Two of these, 16,000 a year, lie one on the other in a steel cup under an electric flask heater, keep its heat from the mains parts below and pass on 10 N from the flask. The cup is 126.4 mm inside and 23 mm deep, with a floor that falls to a central drain; the next layer starts about 24 mm above the floor's edge. Two heater leads and the earth lead of the heater's braid come down on one radius, one heater lead 10 mm from the axis and the other two leads side by side at 51 mm, and must hang in a loop below the cup's rim before they rise over it, so that spilled liquid drips off them; the heater above can reach 550 °C.

The pad must insulate at 550 °C, give a little under the flask and let a spill through to the drain. Needled aluminium silicate blanket, good to 1000 °C, does all three and comes in 12 mm sheet, so two layers make up the 24 mm. It is cut on a steel-rule die, under extraction because of the dust.

The disc is Ø116, which leaves 5.2 mm to the cup's wall, so it drops in without rubbing. The load is light: 10 N over the disc is about 1 kPa.

One slot, 14 mm wide, runs from the edge to 3 mm from the axis. It takes in all three leads, at 10 and 51 mm, and gives them room to hang in their loop. Because it is open at the edge, the leads can be laid in from the side.

The part in FreeCAD (millimetres):

```python
"""Insulation pad."""

import math

import FreeCAD as App
import Part
from FreeCAD import Vector

BLANKET = 12
PAD_R = 58
LEAD_WAY, LEAD_X = 14, (10, 51)

x0 = LEAD_X[0]
w = LEAD_WAY / 2
mouth = math.sqrt(PAD_R**2 - w**2)  # where the lead way meets the rim

outline = Part.Wire([
    Part.Arc(Vector(mouth, w, 0), Vector(-PAD_R, 0, 0), Vector(mouth, -w, 0)).toShape(),
    Part.LineSegment(Vector(mouth, -w, 0), Vector(x0, -w, 0)).toShape(),
    Part.Arc(Vector(x0, -w, 0), Vector(x0 - w, 0, 0), Vector(x0, w, 0)).toShape(),
    Part.LineSegment(Vector(x0, w, 0), Vector(mouth, w, 0)).toShape(),
])
layer = Part.Face(outline).extrude(Vector(0, 0, BLANKET))

result = layer
Part.show(result)
```
